- Four of these stand on the floor of a tissue processor's heated chamber and hold two stacked cassette baskets above a magnetic stirrer.
- Datum: centre of the chamber floor, z up. The posts stand at x = ±70, y = ±50.
- The stirrer turns about the centre within a radius of 36 mm. Its highest point is at z = 17.
- The basket's floor is flat sheet with 8.5 mm holes. Those nearest to each post are centred at x = ±66, y = ±40.
- From the lower basket's underside to the upper face of the top cover's plate is 96.8 mm. All of it must lie below the liquid level at z = 119.
- The chamber is 190 × 150 mm inside, and liquid under the baskets is wasted.
- Load: about 20 N from both baskets, shared by four.
- They stand in formalin, alcohols, xylene and paraffin at about 60 °C. The chamber is stainless 316.
- 1,600 a year.

Height is the one size that matters. The stirrer needs more than 17 mm and the liquid level allows at most 119 - 96.8 = 22.2 mm. I take 19 mm, which gives 2 mm over the stirrer and leaves the top cover's plate 3 mm under the surface. A taller post would need a higher level to keep those 3 mm, and every millimetre of that would cost 190 × 150 × 1 mm = 28.5 mL of each reagent.

A plain round rod, sawn to length and tumbled, is enough. With 1,600 a year, any turned shoulder or thread would be work without a use. Stainless 316 resists the reagents and welds to the chamber floor.

The diameter is 8 mm. Strength does not decide it: 5 N on 50 mm² is 0.1 MPa. It gives a flat top that bears on solid sheet, 2.5 mm away from the nearest hole in the basket, and a foot wide enough to stand square for welding.

The model, in build123d:

```python
"""Basket post. Origin: centre of its own foot, on the chamber floor; z up."""

from build123d import *

POST_D = 8
POST_H = 19
Z = Vector(0, 0, 1)
CUT = Mode.SUBTRACT


def pegs(points, way, d, length, mode=Mode.ADD):
    with Locations(*[Plane(p, z_dir=way).location for p in points]):
        Cylinder(d / 2, length, align=(Align.CENTER, Align.CENTER, Align.MIN), mode=mode)


def holes(points, way, d, depth):
    pegs(points, way, d, depth, CUT)


d = POST_D
bore = 0
length = POST_H

with BuildPart() as piece:
    pegs([(0, 0, 0)], Z, d, length)
    if bore:
        holes([(0, 0, 0)], Z, bore, length)

result = piece.part
```
